The upper run of our robot's rubber track sags between idler and sprocket, whose axles are 936 mm apart. Please design the support that carries it, one for each of the two track frames; we build ten robots a year.

Take the frame's flat top plate as datum. The belt's running face passes 21 mm above it. Two rows of guide horns, each 16 mm wide, hang 16 mm down from that face, with a 27 mm gap between the rows. In this gap the belt has windows 40 mm long and 23 mm wide, every 72 mm. The top plate offers 618 mm of length, from 341 mm ahead of the midpoint between the axles to 277 mm behind it. It is flat for at least 55 mm to each side of the belt's middle; the belt is 180 mm wide.

The belt weighs 28 kg over its 2,592 mm and runs at 0.8 m/s both ways, in grit and water.

The belt can be carried between the horns or outside them, where at least 25 mm of flat plate is left on each side. Outside, it takes a pair of rails to keep the belt level. For so small a load I choose a single rail, standing on edge in the strip between the horns. A 19 mm plate leaves 4 mm to the horns on each side.

That strip is also where the windows are, and the rail is narrower than they are. It must therefore be long enough to rest on several of the 32 mm lands at once. I make it 600 mm long, with about 500 mm of level top. Each end starts 8 mm high and climbs over 50 mm, with a 60 mm radius at the top, so that the edge of a window rides up instead of catching.

The top is 20.5 mm high, half a millimetre under the belt's nominal line: it carries sag without lifting a tight belt. The load is small, about 10 kg of belt, so wear decides, and solid S355 has plenty to lose. The profile is laser-cut, needs no machining and is welded to the frame.

The model, in CadQuery:

```python
"""Slide rail, drawn lying on its side: x runs rearward from the midpoint between the axles, y is the height above the frame's top plate, and z is the rail's thickness."""

import cadquery as cq

PLATE_19 = 19.05

BELT_IN = 105
WHEEL_Z = 142
FRAME_TOP = 226
SLIDE_RAIL_XS = (-330, 270)  # it carries the belt's upper run, between the horns

(front, rear), high = SLIDE_RAIL_XS, WHEEL_Z + BELT_IN - 0.5 - FRAME_TOP
rail = (
    cq.Workplane("XY")
    .polyline([(front, 0), (rear, 0), (rear, 8), (rear - 50, high), (front + 50, high), (front, 8)])
    .close()
    .extrude(PLATE_19)
    .edges("|Z")
    .edges(">Y")
    .fillet(60)
)

result = rail
```
